- First gear of a robot's base drive, on the motor's shaft.
- Datum: motor flange face; distances run toward the shaft's end.
- Shaft: 22 mm, from a shoulder at 7 to its end at 45, with a 6 mm key and an M6 thread in the end.
- Mating wheel: 104 teeth, module 1.5, 20°, at 29 to 39, with its axis 99 mm away.
- Room round the shaft: 50 mm across, down to 57.
- Torque 16 N m at peak, in both directions; up to 3,110 rpm.
- Semi-fluid grease. The mesh may have 0.18 mm of backlash.
- One per robot, 400 robots a year.

The centre distance gives the tooth count: 2 × 99/1.5 − 104 = 28. The tips are then 45 mm across, 2.5 mm clear of the room's wall.

At 16 N m the teeth carry 16/0.021 = 760 N. Over the wheel's 10 mm that is about 760/(10 × 1.5 × 0.35) = 145 MPa at the root. The drive reverses all day, so I use 16MnCr5, hobbed and case hardened. The teeth are cut 0.09 mm thin, half of the backlash, which leaves room for hardening distortion.

The 22 mm bore has a keyway along its whole length, with about 5 mm of metal between it and the tooth root. Teeth run from 28 to 46. The hub behind them is 37 mm, below the 38.25 mm root, so the hob runs out over it. The pinion ends 1 mm past the shaft, so a bolt and washer clamp it against the shoulder.

The part in CadQuery (millimetres):

```python
"""Pinion A1. The motor's flange face is z = 0, and the shaft points to -z."""

import math
import cadquery as cq

LEAD_IN = 0.5
KEY = {22: (6, 2.8)}  # DIN 6885, by shaft: width, depth in the hub
SHAFT = 22
SHAFT_LONG = 45
SHAFT_SHOULDER = -7
CENTRE_MODULE = 1.5
PINION_1_TEETH = 28
BACKLASH = 0.06
HUB = 37
TEETH_START, TEETH_END = -SHAFT_LONG - 1, -28


def cosd(a):
    return math.cos(math.radians(a))


def half_tooth(module, count, r, backlash):
    """Half the angle of an involute tooth at radius r, in radians."""
    involute = lambda a: math.tan(a) - a
    base = module * count / 2 * cosd(20)
    return (math.pi / 2 - backlash) / count + involute(math.radians(20)) - involute(math.acos(min(base / r, 1)))


def gear_outline(sketch, module, count, backlash=BACKLASH):
    """Involute teeth, 20 degrees; a tooth points to +X."""
    tip, root = module * (count / 2 + 1), module * (count / 2 - 1.25)
    low = module * count / 2 * cosd(20)
    middle = (low + tip) / 2

    def spot(k, r, side):
        a = 2 * math.pi * k / count + side * half_tooth(module, count, r, backlash)
        return r * math.cos(a), r * math.sin(a)

    sketch = sketch.moveTo(*spot(0, root, -1))
    for k in range(count):
        if k:
            sketch = sketch.lineTo(*spot(k, root, -1))
        sketch = (
            sketch.lineTo(*spot(k, low, -1))
            .threePointArc(spot(k, middle, -1), spot(k, tip, -1))
            .lineTo(*spot(k, tip, 1))
            .threePointArc(spot(k, middle, 1), spot(k, low, 1))
            .lineTo(*spot(k, root, 1))
        )
    return sketch.close()


tip_r = CENTRE_MODULE * (PINION_1_TEETH + 2) / 2
hub_r, bore_r = HUB / 2, SHAFT / 2

blank = (
    cq.Workplane("XZ")
    .polyline([
        (tip_r - LEAD_IN, TEETH_START),
        (tip_r, TEETH_START + LEAD_IN),
        (tip_r, TEETH_END - LEAD_IN),
        (tip_r - LEAD_IN, TEETH_END),
        (hub_r, TEETH_END),
        (hub_r, SHAFT_SHOULDER - LEAD_IN),
        (hub_r - LEAD_IN, SHAFT_SHOULDER),
        (bore_r + LEAD_IN, SHAFT_SHOULDER),
        (bore_r, SHAFT_SHOULDER - LEAD_IN),
        (bore_r, TEETH_START + LEAD_IN),
        (bore_r + LEAD_IN, TEETH_START),
    ])
    .close()
    .revolve(360, (0, 0, 0), (0, 1, 0))
)

gaps = gear_outline(
    cq.Workplane("XY", origin=(0, 0, TEETH_START)).circle(CENTRE_MODULE * (PINION_1_TEETH / 2 + 3)),
    CENTRE_MODULE,
    PINION_1_TEETH,
).extrude(TEETH_END - TEETH_START)

wide, deep = KEY[SHAFT]
keyway = cq.Workplane("XY", origin=(0, 0, TEETH_START)).box(
    bore_r + deep, wide, SHAFT_SHOULDER - TEETH_START, centered=(False, True, False)
)

result = blank.cut(gaps).cut(keyway)
```
